- Arm on a sliding rod inside an oil-filled relay. When the rod is pushed down 20 mm, the arm presses a float or a lever and so tries its switch.
- Rod: 4 mm, upright. Two clips on it, 5.0 to 5.2 mm apart face to face, hold the arm up and down.
- A 2 mm side plate stands with its middle 16 mm from the rod. The arm passes through a slot in it, 3.5 mm wide, at 10° off square; the slot stops it turning.
- It must reach past the middle of the float or lever, 35 mm from the rod measured square to the plate. A second plate begins at 53 mm.
- Force: up to 2 N in normal use. If the float or lever meets its own stop before the rod does, up to 20 N at its middle.
- Oil to 100 °C.
- 4,000 a year; tools without slides.

At 10° off square, the middle of the float is 35.5 mm along the arm. I make the arm 41 mm long from the rod's centre, so it bears well past the middle and stays clear of the far plate.

The piece is moulded in PA6 with 30% glass, which stands hot oil and needs no machining. A flat shape, parted at half height, comes out of a plain two-part tool.

The blade is 2.5 wide and 5 high, set on edge to resist the push. At 20 N, bending where it leaves the hub is 20 × 31.5 / 10.4 = 61 MPa. That load is rare and short, but in hot oil the margin is thin. Crossing the plate at 10° it takes up about 2.9 mm of the 3.5 mm slot, so it slides but hardly turns.

The hub is 8 mm across with a 4.1 mm bore, and its 5 mm height fits between the clips. Fillets of 1.5 mm join blade and hub.

CAD program (CadQuery, mm):

```python
"""Test finger."""

import cadquery as cq

EDGE = 1.5
HUB_D = 8
ROD_BORE = 4.1
FINGER_H, FINGER_T, FINGER_L = 5, 2.5, 41

finger = (
    cq.Workplane("XY")
    .circle(HUB_D / 2)
    .extrude(FINGER_H)
    .moveTo(0, -FINGER_L / 2)
    .slot2D(FINGER_L, FINGER_T, 90)
    .extrude(FINGER_H)
    .edges("|Z")
    .edges(cq.selectors.BoxSelector((-FINGER_T, -HUB_D, 0), (FINGER_T, -1, FINGER_H)))
    .fillet(EDGE)
    .faces(">Z")
    .workplane(origin=(0, 0, 0))
    .hole(ROD_BORE)
)

result = finger
```
